This is the fixed outer gear of a planetary stage in an oil-filled thruster. It also lines up the two housings that hold the carrier's bearings.

Measured from the rear face:
- Three planets, module 1.5, 31 teeth, 20° pressure angle, 18 wide, on centres 36 mm from the axis. They run from 2 to 20.
- A front plate behind the ring and a gear case ahead of it, each with a 150 mm H7 pilot 3 deep. Their floors are 22 apart, at 0 and 22.
- Six M6 screws on 138, first at 0°, pass through into the gear case.
- Two 6 mm dowels on 138, at 90° and 270°, stand 10 mm out of the gear case. Their spacing may scatter.
- Torque on the ring is 222 Nm when the propeller jams, either way.

Quantity: 60 a year.

Planets of 31 teeth on 36 mm centres call for 79 teeth here. Quenched and tempered 42CrMo4 suits them: it can be broached after heat treatment, so the ring isn't distorted by hardening. The blank is turned from tube.

The rim is ground to 149.96 mm and enters both pilots, so one surface lines up both housings. The ring is 22 wide, 2 more than the planets at each side.

The pilot does the centring, so the dowels must not. Each sits in a radial slot 6.05 wide, 8 long and 11 deep. The flanks take the torque, 222 / 2 / 0.069 = 1,610 N a dowel, while the length forgives their spacing. That is 57 MPa of shear in a 6 mm pin.

Tooth tips are cut short, at 0.8 of the module, which leaves about 0.7 mm over the planets' roots. Between tooth roots and the 6.6 mm screw holes 4.6 mm of rim remains.

CAD program (build123d, mm):

```python
"""Ring gear. Its ground rim lines the front plate up with the gear case, and so the carrier's two bearings."""

from collections import namedtuple
from math import acos, cos, pi, radians, sin, tan
from build123d import *

Bolts = namedtuple("Bolts", "size length pcd angles")


def evenly(count, first=0):
    return [first + 360 * k / count for k in range(count)]


def polar(r, angle):
    return r * cos(radians(angle)), r * sin(radians(angle))


def spots(bolts, turn=0):
    return [polar(bolts.pcd / 2, a + turn) for a in bolts.angles]


edge = 0.5
edge_break = 0.3  # on the rims of holes and pockets that a hand or a pin meets
clearance = {3: 3.4, 4: 4.5, 5: 5.5, 6: 6.6, 8: 9}
counterbore = {3: 6.5, 4: 8, 5: 9, 6: 11}
dowel_d, dowel_l = 6, 20
module = 1.5
ring_teeth = 79
backlash = 0.1
ring_w = 22
ring_d = 150
ring_play = 0.04
ring_bolts = Bolts(6, 70, 138, evenly(6))
ring_dowels = Bolts(dowel_d, dowel_l, ring_bolts.pcd, [90, 270])
ring_slot_w, ring_slot_l, ring_slot_depth = dowel_d + 0.05, 8, dowel_l / 2 + 1  # radial: the pilot centres the ring, and the dowels take its torque on the flanks


def face_up(z):
    return Plane.XY.offset(z)


def face_down(z):
    return Plane((0, 0, z), x_dir=(1, 0, 0), z_dir=(0, 0, -1))


def half_section(*corners):
    """Corners are (diameter, z). A third number chamfers that corner; a negative one rounds it."""
    with BuildSketch(Plane.XZ) as section:
        Polygon(*[(c[0] / 2, c[1]) for c in corners], align=None)
        for d, z, size in (c for c in corners if len(c) == 3):
            corner = section.vertices().sort_by_distance((d / 2, z, 0))[0]
            chamfer(corner, size) if size > 0 else fillet(corner, -size)
    return section.sketch


def hole_cutter(d, depth, point=False):
    """A hole down from the origin, flat or ending in the drill's point."""
    with BuildPart(mode=Mode.PRIVATE) as cutter:
        revolve(half_section((0, 0), (d, 0), (d, -depth), (0, -depth - point * d / 2 * tan(radians(31)))), Axis.Z)
    return cutter.part


def holes(face, places, d, depth, point=False):
    cutter = hole_cutter(d, depth, point)
    with Locations(*[face.shift_origin((x, y, face.origin.Z)) for x, y in places]):
        add(cutter, mode=Mode.SUBTRACT)


def bolt_holes(face, bolts, thickness, grip=None):
    """Clearance holes, counterbored down to the grip."""
    holes(face, spots(bolts), clearance[bolts.size], thickness)
    if grip:
        holes(face, spots(bolts), counterbore[bolts.size], thickness - grip)


def flanks(teeth, inner_r, outer_r, thinner):
    """Points on the rising and the falling involute flank of each tooth."""
    pitch_r = module * teeth / 2
    base_r = pitch_r * cos(radians(20))
    involute = lambda r: tan(a := acos(min(base_r / r, 1))) - a
    half = lambda r: (pi / 2 * module - thinner) / (2 * pitch_r) + involute(pitch_r) - involute(r)
    radii = [inner_r + (outer_r - inner_r) * k / 5 for k in range(6)]
    side = lambda a, way: [polar(r, a + way * half(r) * 180 / pi) for r in radii]
    return [(side(a, -1), side(a, 1)[::-1]) for a in evenly(teeth)]


def toothed(teeth):
    with BuildSketch() as wheel:
        with BuildLine():
            for (rising, falling), (following, _) in zip(teeth, teeth[1:] + teeth[:1]):
                Spline(*rising)
                Line(rising[-1], falling[0])
                Spline(*falling)
                Line(falling[-1], following[0])
        make_face()
    return wheel.sketch


def ring_gaps():
    """The ring's tips are shortened, to clear the planets' roots."""
    return flanks(ring_teeth, module * (ring_teeth / 2 - 0.8), module * (ring_teeth / 2 + 1.25), -backlash)


d = ring_d - ring_play
with BuildPart() as ring:
    revolve(half_section((0, 0), (d, 0, edge), (d, ring_w, edge), (0, ring_w)), Axis.Z)
    extrude(toothed(ring_gaps()), ring_w, mode=Mode.SUBTRACT)
    bolt_holes(face_down(0), ring_bolts, ring_w)
    with BuildSketch(face_up(ring_w)):
        with PolarLocations(ring_dowels.pcd / 2, len(ring_dowels.angles), ring_dowels.angles[0]):
            SlotOverall(ring_slot_l, ring_slot_w)
    extrude(amount=-ring_slot_depth, mode=Mode.SUBTRACT)
    chamfer(ring.edges(Select.LAST).group_by(Axis.Z)[-1], edge_break)

result = ring.part
```
